The main switch of a student robot is also its emergency stop, so people slap it. It needs a housing on the inner side of the frame's top rail.

- Rail: 15 mm square. The slot in its side face is centred 7.5 mm below the rail's top, 3.4 mm wide between lips 1.2 mm deep, and takes M3 slot nuts.
- Switch: rocker type, pressed from above. Cut-out 28 x 11 mm, clipping under a panel 2 mm thick. Its tabs reach 26 mm below the panel's top, and the leads come from below.
- The rocker's panel must stand at least 15 mm above the rail.
- A slap is 50 N downward, possibly on one end of the rocker.
- The tabs must be shielded on all sides.
- One a year.

The slap decides how the box is held. One M3 screw alone would let it turn when an end of the rocker is hit. So a rib on the back, 22 mm long and 2.8 mm high, sits in the rail's slot. The screw's hole leaves two halves of 9.3 x 0.9 mm. A slap 14 mm off centre puts 80 N on one half, about 10 MPa.

The box is 18 x 34 mm with 2 mm walls, and its 2 mm top suits the switch's clips. It is 60 mm tall and open below for the leads, so the walls reach well past the tabs. Its top stands 22 mm above the rail.

The screw sits at the rib's height, 29.5 mm below the top and so under the tabs' ends. A 7 mm hole in the front wall lets its head and the key through.

It is printed in PETG, top face down. The cut-out lies flat on the bed and the hollow opens upward, so it needs no support inside.

CAD program (build123d, mm):

```python
"""Switch box. Its top is z = 0, with the 28 x 11 cut-out of a KCD3 rocker switch. A rib keys it into the rail's slot; the screw is reached through the front."""

from build123d import *

M3_CLEAR = 3.4
RAIL = 15
SLOT = 3.4
SLOT_LIP = 1.2
HALF = RAIL / 2
TOP = 438
SHEET = 2
POCKET_PLAY = 0.3
SWITCH_BOX = (18, 34, 60)
SWITCH_RIB = 22
SWITCH_Z = 400
SWITCH_HOLE = (11, 28)
BASE = (Align.CENTER, Align.CENTER, Align.MIN)
UNDER = (Align.CENTER, Align.CENTER, Align.MAX)

w, l, h = SWITCH_BOX
screw_z = TOP - HALF - SWITCH_Z - h
with BuildPart() as part:
    with BuildSketch():
        RectangleRounded(w, l, 2)
    extrude(amount=-h)
    with Locations((0, 0, -SHEET)):
        Box(w - 2 * SHEET, l - 2 * SHEET, h, align=UNDER, mode=Mode.SUBTRACT)
    Box(*SWITCH_HOLE, 2 * SHEET, mode=Mode.SUBTRACT)
    with Locations((w / 2, 0, screw_z)):
        Box(2 * (SLOT_LIP - POCKET_PLAY), SWITCH_RIB, SLOT - 2 * POCKET_PLAY)
    with Locations(Pos(0, 0, screw_z) * Rot(0, -90, 0)):
        Hole(M3_CLEAR / 2)
        Cylinder(3.5, w, align=BASE, mode=Mode.SUBTRACT)

result = part.part
```
